- Plain bearing for the tilt shaft of a forklift's fork carriage; four a truck, 160 a year.
- Shaft: 80 mm, hard-chromed.
- Housing: a steel plate 30 thick with a 90 mm bore. A grease drilling of 8 mm enters the bore at mid-width.
- Motion: in two places the shaft turns through 6° at 2° a second. In the other two the plate slides along it by 50 mm each way, at 40 mm/s.
- Load: up to about 40 kN across the shaft, with the payload shifted to one side.
- Indoors, with some dust; greased at service.
- The fitter presses it in without lining it up.

Slow, short movements under a high load never build an oil film, so I choose greased phosphor bronze on the chromed shaft. A grease groove takes 5 mm of the 30 mm width, and over the other 25 mm the load gives 40 kN / (80 x 25) = 20 MPa, which bronze bears at these speeds.

The bush is turned from tube. Its outside is 90.09 for a press fit in the 90 mm bore. The inside is 80.25, because pressing closes it a little and the shaft must still turn and slide freely. Half-millimetre chamfers help it start.

Grease has to get in wherever the bush ends up after pressing. A groove 8 wide and 1 deep therefore runs round the outside at mid-width, under the housing's drilling, and feeds one 4 mm hole to the shaft. With a plain bore the loaded side can run dry: a turn of 6° moves the shaft's surface only 4 mm, sliding spreads the grease in a strip about as wide as the hole, and if the hole ends up on the loaded side, the shaft covers it. A second groove, 5 wide and 1 deep, therefore runs round the bore at mid-width. It is wider than the hole, so the hole's edge stays clear of the shaft, and it leaves 2.9 of wall under the outer groove. Where the shaft turns, it moves along this groove and not across it, so the 12.5 mm of bore on each side gets its grease only from the gun. At service the forks must therefore be lowered onto blocks first: the shaft then comes off the loaded side, and grease is pumped in until it shows at both ends.

The part in FreeCAD (millimetres):

```python
"""Bush."""

import FreeCAD as App
import Part
from FreeCAD import Vector

BUSH_PRESS = 0.09


def both(size, middle=0):
    return (middle - size, middle + size)


PLATE_T = 30
SHAFT_D = 80
BUSH_OD = 90
WAY = {"X": Vector(1, 0, 0), "Y": Vector(0, 1, 0), "Z": Vector(0, 0, 1)}


def boss(axis, diameter, start, end):
    return Part.makeCylinder(diameter / 2, end - start, WAY[axis] * start, WAY[axis])


def ring(inner, outer, start, end, edge=0):
    """A ring about Z, with its outer edges broken."""
    body = boss("Z", outer, start, end)
    if edge:
        rim = [e for e in body.Edges if isinstance(e.Curve, Part.Circle)]
        body = body.makeChamfer(edge, rim)
    return body.cut(boss("Z", inner, start, end))


bush = ring(SHAFT_D + 0.25, BUSH_OD + BUSH_PRESS, *both(PLATE_T / 2), 0.5)
bush = bush.cut(ring(BUSH_OD - 2, BUSH_OD + 1, *both(4)))  # grease runs round this groove to the hole
bush = bush.cut(ring(SHAFT_D - 1, SHAFT_D + 2.25, *both(2.5)))  # and from the hole round this one to the loaded side
bush = bush.cut(boss("Y", 4, 0, BUSH_OD))

result = bush.removeSplitter()
Part.show(result)
```
